Upper body of a pool-cleaning robot. It ducts filtered water to a jet head on top and carries the lifting load. Datum: floor under the pump's axis, nose toward −y, z up.
- Tub and filter: the rim at z 57 follows the tub, 219 wide, y −148 to 123, and locates a 2 mm thick filter flange.
- Jet head: three screws at z 106.5, radius 24.3, with a 34 mm water passage.
- Sealed pod inside: screws at (±43, −92, 67.4) and (±43, 0, 78).
- Handle: 6 mm journals at x ±92, z 114, under caps screwed at y ±21.5. Each lifts 25 N.
- Side latches: screws driven upward at (±100.3, ±59.5, 68.5), pegs at (±101, ±20, 80.3); 25 N down each. The shell keeps the latch panels' 4.5 mm hinge pins, at (±109.3, ±54.3, 59.5), in their open slots, and stops the panels' tails, at y ±50 with their tops at z 60.4, from swinging up.
- Control panel: rises through the deck, y −118 to −78, up to 46 wide.
- Trapped air must escape as it sinks.
- Sun and chlorinated water. 100,000 a year.

So many fixings on one curved body call for an injection moulding. ABS is stiff and cheap enough for a 2.6 mm wall over the whole plan. It must be a UV-stabilised grade, since plain ABS turns brittle in the sun.

Nearly everything is drawn up or down. The core forms the latch bays and all the inner screw bosses from below. Only the peg holes and the small keepers for the latch hinges lie across the pull, so each side needs one slide. The sprue can stand where a handle bearing later hides it.

The rim has a tapered rebate, 2 mm deep, which guides the shell on to the filter's flange. A drum about 103 across carries the jet head. Each journal lies in two ribs 2.2 thick, with a 6.4 half bore that leaves room for sand. Screws from below pull the bearing caps on to the shell.

A 2.2 × 6 slot in the nose and two 2.5 holes in the drum let most of the air out. As drawn, the hollow humps under the handle bearings still trap about 20 cm³ each: their ceiling lies at z 111.4, 7.5 above the drum's, and screws fill their only holes. Before the shell is made, each hump needs a 2.5 hole on either side of its bearing, at (±92, ±30).

The model, in build123d:

```python
"""Shell."""

import functools
import math
from itertools import accumulate
from build123d import *

WALL = 2.6
BAY_WALL = 2.3
PART_Z = 57  # parting line of shell and tub
SCREW_D = 2.9
PILOT_D = 2.45
PILOT_L = 8.2
CLEAR_D = 3.2
BOSS_D = 6
PLAN = [(0, -148, 75, 1, 10, 1), (30, -145, 73, 1, 11, 1), (56, -136, 72, 1, 13, 1), (77, -120, 77, 2, 15, 1), (91, -102, 83, 3.5, 16, 0.9), (101, -82, 88, 5, 17, 0.7),
        (109.5, -60, 92, 6.5, 17, 0.55), (115.5, -32, 94, 8, 16, 0.55), (118, 0, 95, 9, 15, 0.55), (116, 30, 94, 8, 15, 0.55), (111, 58, 90, 6, 17, 0.5),
        (106, 82, 84, 3.5, 17, 0.45), (100, 101, 79, 2.5, 17, 0.45), (89, 113, 76, 2, 17, 0.45), (67, 119, 76, 2, 17, 0.5), (33, 122, 76, 2, 17, 0.5), (0, 123, 77, 2, 17, 0.5)]
DECK = [
    (-151, 60, (6, 59), (9, 56), (19, 53), (22, 50), (47, 44), (51, 44), (59, 44), (73, 44), (128, 42)),
    (-146, 73, (7.5, 72), (10.5, 69), (20.5, 66), (23.5, 62), (48, 52), (52, 52), (60, 52), (74, 52), (128, 48)),
    (-140, 78.5, (9.5, 78), (12.5, 75), (22.5, 73.5), (25.5, 70.5), (50, 62), (54, 63), (61, 63), (75, 62), (128, 53)),
    (-132, 81.5, (12, 81), (15, 78), (25, 77), (28, 74), (51, 72), (56, 75), (63, 74.5), (77, 71), (128, 58)),
    (-110, 88.5, (18, 87.5), (21, 84.5), (31, 83), (34, 80), (53, 79), (63, 86), (72, 85.5), (83, 83), (128, 68)),
    (-85, 95.5, (24, 94), (27, 90.5), (37, 89), (40, 86), (56, 85.5), (70, 95), (80, 94), (89, 91), (128, 75)),
    (-72, 98.5, (27, 97), (30, 93.5), (42, 92), (45, 89), (58, 88.5), (74, 99), (86, 98), (93, 94), (128, 77)),
    (-60, 101.5, (29, 100), (32, 96), (48, 94.5), (53, 94), (62, 94), (77, 103), (90, 102.5), (97, 96.5), (128, 77)),
    (-45, 102.5, (31, 101.5), (34, 97.5), (50, 96.5), (56, 96.5), (68, 96.5), (81, 108.5), (94, 108), (100, 99.5), (128, 76)),
    (-28, 101, (32, 100), (35, 98), (52, 97.5), (58, 97.5), (76, 98), (86, 115.5), (98, 115.5), (102, 103), (128, 76)),
    (0, 101, (32, 100), (35, 98), (52, 98), (58, 98), (81, 99), (86.5, 118), (97.5, 118), (101, 105), (128, 76)),
    (28, 101, (32, 100), (35, 98), (52, 97.5), (58, 97.5), (76, 98), (86, 115.5), (98, 115.5), (102, 103), (128, 76)),
    (45, 101, (31, 100), (34, 97.5), (50, 96.5), (56, 96.5), (68, 96.5), (81, 106), (93, 105), (100, 97), (128, 75)),
    (62, 100, (29, 99), (32, 95.5), (46, 94.5), (51, 94), (62, 93.5), (77, 98), (89, 96), (97, 91), (128, 73)),
    (85, 95, (26, 94), (29, 91), (40, 90), (43, 87.5), (58, 87), (72, 91), (84, 89), (94, 85), (128, 70)),
    (110, 87, (22, 86), (25, 83.5), (35, 82.5), (38, 80.5), (56, 80), (68, 82), (80, 80.5), (92, 78), (128, 65)),
    (130, 78, (18, 77.5), (21, 75), (31, 74.5), (34, 73), (54, 72), (65, 73), (77, 72), (90, 69), (128, 58)),
]  # the middle of the rear deck repeats the front
PLINTH_D, PLINTH_Z, THROAT_D = 104, 106.5, 34  # drum under the head, and the water's way through it
VENT_AT = (16, -126)  # lets the air out as it sinks
BLEED_D, BLEED_Y = 2.5, 45  # let the air out of the drum
REBATE = (0.7, 1.6)
FLANGE_T = 2
BAY_X, BAY_END_X, BAY_FLAT, BAY_KNEE, BAY_HALF = 101, 96.5, 28, 52, 65.5  # recess in shell and tub
LATCH_HALF = 64
LATCH_TOP = 85.5
LATCH_CORNER = 18
PANEL_TOP = 73
LATCH_ARCH = 520  # radius of the latch's upper edges
HINGE_X = 109.3
HINGE_Z = 59.5
HINGE_D = 4.5
CHEEK_Y = 54.3
LATCH_PEG, PEG_D = (20, 80.3), 4.4  # y and z of the pegs that locate the surround in the bay's wall
LATCH_SCREW = (100.3, 59.5)
LATCH_PAD_Z = 68.5
TAIL_Y = 49.4
TAIL_RIB = (100.6, 60.6)
POD_Z = 64
ROOF_Z = 78
POD_FLANGE_T = 3.4
POD_EAR = (43, -92)
POD_TURRET = (43, 0)
ISLAND_Y = (-118, -78)
ISLAND_X = (16, 23)
RETAINER_SCREW_R = 24.3
AXLE_Z = 114
LUG_X = 92
ROOT_D = 12
JOURNAL_D = 6
JOURNAL_PLAY = 0.4
BEARING_T = 2.2
LUG_W = 14
LUG_SCREW_Y = 21.5
BOTH_SIDES = (Rot(0, 0, 0), Rot(0, 0, 180))
CUT, KEEP = Mode.SUBTRACT, Mode.INTERSECT


def slope(degrees):
    return math.tan(math.radians(degrees))


def pair(*places):
    """Each place and its mirror image across the middle."""
    return [(side * x, *rest) for x, *rest in places for side in (1, -1)]


def drafted(outline, z0, z1, grow=0.0, draft=1.0):
    """A solid of that outline, grown by so much at z0 and narrowing toward z1."""
    ends = ((z0, grow), (z1, grow - abs(z1 - z0) * slope(draft)))
    return Solid.make_loft([Pos(0, 0, z) * outline(g).face().outer_wire() for z, g in ends], ruled=True)


def oblong(x0, x1, y0, y1, r=0.0):
    """A rectangular outline that can be grown."""
    def outline(grow):
        with BuildSketch() as sketch:
            with Locations(((x0 + x1) / 2, (y0 + y1) / 2)):
                Rectangle(x1 - x0 + 2 * grow, y1 - y0 + 2 * grow)
            if r:
                fillet(sketch.vertices(), r + grow)
        return sketch.sketch
    return outline


def pad(x0, x1, y0, y1, z0, z1, r=0.0, draft=1.0, mode=Mode.ADD):
    """A drafted block or pocket, at full size at z0."""
    add(drafted(oblong(x0, x1, y0, y1, r), z0, z1, 0, draft), mode=mode)


def boss(d, z0, z1, draft=0.7, mode=Mode.ADD):
    """A drafted round boss or hole, d across at z0."""
    base, height = Plane((0, 0, z0), (1, 0, 0), (0, 0, z1 - z0)), abs(z1 - z0)
    add(Solid.make_cone(d / 2, d / 2 - height * slope(draft), height, base) if draft else Solid.make_cylinder(d / 2, height, base), mode=mode)


def pilot(z, way, depth=PILOT_L):
    """The cored hole for a thread-forming screw, with its lead-in."""
    boss(PILOT_D, z, z + way * depth, 0.6, CUT)
    boss(SCREW_D + 0.1, z, z + way * 0.4, 45, CUT)


def moved_in(points, by):
    """A polyline moved to its left, with mitred corners."""
    ways = [(Vector(b) - Vector(a)).normalized() for a, b in zip(points, points[1:])]
    lefts = [Vector(-w.Y, w.X) for w in (ways[0], *ways, ways[-1])]
    return [Vector(p) + (m + n) * (by / (1 + m.dot(n))) for p, m, n in zip(points, lefts, lefts[1:])]


def blended(corners, reach):
    """A polyline whose corners are blended over about that reach: one curve a corner."""
    ends = [corners[0], *((a + b) / 2 for a, b in zip(corners[1:-2], corners[2:-1])), corners[-1]]
    near = lambda p, q: p + (q - p) / (2 + (q - p).length / reach)
    return [Edge.make_bspline([a, near(p, a), p, near(p, b), b], [0, 0, 0, 0, 1, 2, 2, 2, 2], 3) for a, p, b in zip(ends, corners[1:-1], ends[1:])]


def even(rows, count, crowd=1.0):
    """Rows at steady steps of their first number (closer at the start, if crowd is over 1), on curves through the given ones that never overshoot them."""
    rates = [[(v - u) / (b[0] - a[0]) for u, v in zip(a, b)] for a, b in zip(rows, rows[1:])]
    slopes = [rates[0], *([2 * p * q / (p + q) if p * q > 0 else 0 for p, q in zip(a, b)] for a, b in zip(rates, rates[1:])), rates[-1]]
    out = []
    for i in range(count):
        s = rows[0][0] + (rows[-1][0] - rows[0][0]) * (i / (count - 1)) ** crowd
        k = sum(row[0] < s for row in rows[1:-1])
        h = rows[k + 1][0] - rows[k][0]
        t = (s - rows[k][0]) / h
        out.append([(1 + 2 * t) * (1 - t) ** 2 * a + t * (1 - t) ** 2 * h * p + t * t * (3 - 2 * t) * b + t * t * (t - 1) * h * q
                    for a, b, p, q in zip(rows[k], rows[k + 1], slopes[k], slopes[k + 1])])
    return out


def ring(places):
    """A closed curve round the body: for each place of PLAN, how far in it lies and how high."""
    half = [row[:2] for row in PLAN]
    line = [(-x, y) for x, y in half[:0:-1]] + half[:-1]
    steps = [0, *accumulate(math.dist(a, b) for a, b in zip(line, line[1:] + line[:1]))]
    inward = [q - Vector(p) for p, q in zip(line, moved_in([line[-1], *line, line[0]], 1)[1:-1])]
    points = [Vector(*p, z) + n.normalized() * inset for p, n, (inset, z) in zip(line, inward, places[:0:-1] + places[:-1])]
    return Wire([Edge.make_spline(points, periodic=True, parameters=steps)])


def bay(grow):
    """Outline of the recess for a latch."""
    half = [(140, BAY_HALF), (BAY_END_X, BAY_HALF), (BAY_END_X, BAY_KNEE), (BAY_X, BAY_FLAT)]
    line = half + [(x, -y) for x, y in half[::-1]]
    with BuildSketch() as sketch:
        Polygon(*moved_in(line, -grow), align=None)
        fillet([v for v in sketch.vertices() if v.X < 120 and abs(v.Y) > BAY_KNEE + 6], 2 + grow)
    return sketch.sketch


def rim(inset):
    """The body's outline at the parting line, set in by so much."""
    with BuildSketch() as sketch:
        add(Face(ring([(inset, 0)] * len(PLAN))))
        with Locations(*BOTH_SIDES):
            add(bay(inset), mode=CUT)
    return Pos(0, 0, PART_Z) * sketch.sketch


def flange(play):
    """The filter's flange as a full body, smaller than its rebate by so much."""
    return Solid.make_loft([Pos(0, 0, z) * rim(inset + play).face().outer_wire() for z, inset in zip((0, FLANGE_T), REBATE)], ruled=True)


@functools.cache
def shell_form(inset):
    """The shell as a full body, set in from its skin by so much."""
    lines = [Wire(blended(moved_in([(-0.2, 50), (0.1, 60), (lean, knee), (roll, knee + 12), (roll + 3, 124)], -inset), 30)) for _, _, knee, lean, roll, _ in PLAN]
    rings = [ring([tuple(line @ (k / 20))[:2] for line in lines]) for k in range(20)] + [ring([((line @ 1).X, 124) for line in lines])]
    sections = []
    for y, top, *rest in even([(y, top, *sum(points, ())) for y, top, *points in DECK], 52, 1.35):
        half = list(zip(rest[::2], rest[1::2]))
        y += inset * 0.7 * math.exp((DECK[0][0] - y) / 20)  # keeps the wall where the deck dives into the nose
        crown = blended([Vector(p.X, y, p.Y) for p in moved_in([*half[::-1], (0, top), *((-x, z) for x, z in half)], inset)], 4)
        left, right = crown[-1] @ 1, crown[0] @ 0
        sections.append(Wire([*crown, *Wire.make_polygon([left, (left.X, y, 30), (right.X, y, 30), right], close=False).edges()]))
    with BuildPart() as form:
        add(Solid.make_loft(rings))
        add(Solid.make_loft(sections), mode=KEEP)
        pad(-200, 200, -200, 200, PART_Z - inset, AXLE_Z - inset, draft=0, mode=KEEP)
        boss(PLINTH_D - 2 * inset, 90, PLINTH_Z - inset, 2)
    return form.part


def latch_notch(grow):
    """Outline of a latch seen from the side: x of the sketch is y, its y is the height."""
    half = LATCH_HALF + grow
    with BuildSketch() as sketch:
        Polygon((-half - 0.6, 20), (half + 0.6, 20), (half - 0.9, 100), (0.9 - half, 100), align=None)
        with Locations((0, LATCH_TOP - LATCH_ARCH)):
            Circle(LATCH_ARCH + grow, mode=KEEP)
        fillet([v for v in sketch.vertices() if v.Y > PART_Z], LATCH_CORNER + grow)
    return sketch.sketch


def peg_seats():
    """Where each peg of a latch meets the drafted wall of its bay; z points outward."""
    return [Plane((BAY_X + (z - PART_Z + 4) * slope(0.6), y, z), (0, 1, 0), (1, 0, 0)).location for y, z in pair(LATCH_PEG)]


def latch_screws():
    return [(LATCH_SCREW[0], side * LATCH_SCREW[1]) for side in (1, -1)]


def island(grow):
    """Outline of the control panel."""
    (front, rear), (narrow, wide) = ISLAND_Y, ISLAND_X
    line = [(0, front), (narrow, front), (wide, rear), (-wide, rear), (-narrow, front), (0, front)]
    with BuildSketch() as sketch:
        Polygon(*moved_in(line, -grow)[1:-1], align=None)
        fillet(sketch.vertices(), 7 + grow)
    return sketch.sketch


with BuildPart() as bay_wall:
    add(drafted(bay, PART_Z - 4, AXLE_Z, BAY_WALL, -0.6))
    add(drafted(bay, PART_Z - 4, AXLE_Z, 0, 0.6), mode=CUT)
with BuildPart() as bay_ribs:
    with Locations((0, CHEEK_Y), (0, -CHEEK_Y)):
        pad(BAY_END_X - 0.5, 120, -1.05, 1.05, PANEL_TOP, AXLE_Z, draft=-0.6)
    add(Plane.YZ.location * drafted(latch_notch, BAY_X + 1, 94, 0.25, 1), mode=CUT)
with BuildPart() as bay_pads:  # bosses for the latch's screws, and ribs that stop its tails
    with Locations(LATCH_SCREW):
        boss(BOSS_D - 0.2, LATCH_PAD_Z, AXLE_Z, -0.6)
        pad(BAY_END_X - 0.5 - LATCH_SCREW[0], 0, -0.9, 0.9, LATCH_PAD_Z, AXLE_Z, draft=-0.6)
    pad(BAY_END_X - 0.5, TAIL_RIB[0], TAIL_Y, TAIL_Y + 1.5, TAIL_RIB[1], AXLE_Z, draft=-0.6)
    mirror(about=Plane.XZ)
with BuildPart() as opening:
    add(Plane.YZ.location * drafted(latch_notch, BAY_X + 0.8, 130, 0.3, -0.7))
    with Locations(*latch_screws()):
        pad(-3.3, 3.3, -3.3, 3.3, LATCH_PAD_Z - 1, AXLE_Z, draft=0, mode=CUT)
with BuildPart() as cradle:  # room of a handle's root, with two ribs that bear its journal
    Cylinder(ROOT_D / 2 + 0.2, LUG_W + 10, rotation=(0, 90, 0))
    with Locations(*pair((LUG_W / 2 - BEARING_T / 2 - 0.3, 0))):
        pad(-BEARING_T / 2, BEARING_T / 2, -ROOT_D, ROOT_D, 1, -ROOT_D, draft=-1, mode=CUT)
    Cylinder((JOURNAL_D + JOURNAL_PLAY) / 2, LUG_W + 10, rotation=(0, 90, 0))
with BuildPart() as room:
    add(shell_form(WALL))
    with Locations(*BOTH_SIDES):
        add(bay_wall.part, mode=CUT)
        add(bay_ribs.part, mode=CUT)
        add(bay_pads.part, mode=CUT)
        with Locations(Pos(LUG_X, 0, AXLE_Z) * Rot(0, 90, 0)):  # cradles of the handle's journals
            Cylinder(ROOT_D / 2 + WALL, LUG_W + 2, mode=CUT)
    with Locations(*pair(POD_EAR)):
        boss(BOSS_D, POD_Z + POD_FLANGE_T, 100, -0.7, CUT)
    with Locations(*pair(POD_TURRET)):
        boss(BOSS_D, ROOF_Z, PLINTH_Z, -0.8, CUT)
    with PolarLocations(RETAINER_SCREW_R, 3, 90):
        boss(BOSS_D + 0.4, PLINTH_Z, PLINTH_Z - PILOT_L - 1.6, mode=CUT)
with BuildPart() as shell:
    add(shell_form(0))
    add(room.part, mode=CUT)
    add(flange(0), mode=CUT)
    with Locations(*BOTH_SIDES):
        add(opening.part, mode=CUT)
        with Locations(Plane.YZ.location), Locations(*pair((CHEEK_Y, HINGE_Z))):  # keep the latch panel's pins in their slots
            pad(-0.95, 0.95, -1.9, 1.9, BAY_END_X - 0.5, HINGE_X - HINGE_D / 2 - 0.2)
        with Locations(*peg_seats()):
            boss(PEG_D + 0.15, 1, -4, 0, CUT)
        with Locations(*latch_screws()):
            pilot(LATCH_PAD_Z, 1, 18)
        with Locations((LUG_X, 0, AXLE_Z)):
            add(cradle.part, mode=CUT)
        with Locations((LUG_X, LUG_SCREW_Y), (LUG_X, -LUG_SCREW_Y)):
            boss(CLEAR_D, AXLE_Z, AXLE_Z - 3, 0, CUT)
    add(drafted(island, 102, 78, 0.55, 1), mode=CUT)
    with Locations(Pos(*VENT_AT) * Rot(0, 0, -15)):
        pad(-1.1, 1.1, -3, 3, 86, 74, 0.8, mode=CUT)
    boss(THROAT_D, PLINTH_Z + 1, PLINTH_Z - 4, mode=CUT)
    with Locations((0, BLEED_Y), (0, -BLEED_Y)):
        boss(BLEED_D, PLINTH_Z, PLINTH_Z - 4, 0, CUT)
    with PolarLocations(RETAINER_SCREW_R, 3, 90):
        pilot(PLINTH_Z, -1)
    with Locations(*pair(POD_EAR)):
        pilot(POD_Z + POD_FLANGE_T, 1, 13)
    with Locations(*pair(POD_TURRET)):
        pilot(ROOF_Z, 1, 12)
        boss(CLEAR_D + 0.2, PLINTH_Z, ROOF_Z + 12, mode=CUT)

result = shell.part
```
